Under an oven's control panel, a line leads from a valve's elbow to a hose connector in the rear wall. Take the tube's seat in the elbow as datum; the elbow faces right. The seat in the rear connector faces forward, 36 mm to the right, 361 mm behind and at the same height.

Both are brass compression fittings for 6.35 mm (1/4 inch) tube. They swallow 8 mm of it, and their nuts need 12.7 mm of straight tube from each end. The rear connector is pushed on from outside once the tube is in place.

The line carries nitrogen at up to 0.2 bar, or the pump's vacuum, at room temperature. A shut valve separates it from the oven's chamber. Its bore shouldn't be tighter than the valve's 4 mm. Two lines per oven, 1,600 a year.

The two fittings face at right angles and lie at one height, so a single flat bend joins them. Soft copper bends easily, and brass ferrules bite into it well. Since a shut valve cuts the line off from the chamber, the tube needn't be stainless.

With a wall of 0.9 mm the bore is 4.55 mm, wider than the valve's 4 mm.

The bend has a radius of 16 mm on the centre line, 2.5 times the tube's diameter. On the short leg that leaves 36 - 16 = 20 mm straight, so the 12.7 mm nut fits with 7 mm to spare for sliding it back. The long leg runs straight to the rear, so the connector can be pushed on along it.

After bending the tube is cleaned for vacuum, as the pump draws on one of the two.

The model, in OpenSCAD:

```openscad
// Supply tube.

$fn = 96;

DEPTH = 400;
RECESS = 8;  // from the cabinet's front edge to the control panel's back, where the valve sits
SIDE_PORT = -19;
TUBE_D = 6.35;
TUBE_WALL = 0.9;
TUBE_R = 16;
TUBE_BORE = TUBE_D - 2 * TUBE_WALL;
ELBOW_SEAT = 11;
BULKHEAD_SEAT = 12;
SUPPLY_Y = RECESS - SIDE_PORT;
TUBE_SHIFT = 47;  // a tube that leaves its fitting sideways turns so far from it

run_x = TUBE_SHIFT - ELBOW_SEAT;
run_y = DEPTH - BULKHEAD_SEAT - SUPPLY_Y;
eps = 0.01;

// A bent rod that starts at its origin, runs along x and turns to y;
// extra lengthens both ends.
module bent_rod(d, extra = 0) {
    translate([-extra, 0, 0])
        rotate([0, 90, 0])
            cylinder(d = d, h = run_x - TUBE_R + extra + eps);

    translate([run_x - TUBE_R, TUBE_R, 0])
        rotate([0, 0, -90])
            rotate_extrude(angle = 90)
                translate([TUBE_R, 0])
                    circle(d = d);

    translate([run_x, TUBE_R - eps, 0])
        rotate([-90, 0, 0])
            cylinder(d = d, h = run_y - TUBE_R + extra + eps);
}

difference() {
    bent_rod(TUBE_D);
    bent_rod(TUBE_BORE, extra = 1);
}
```
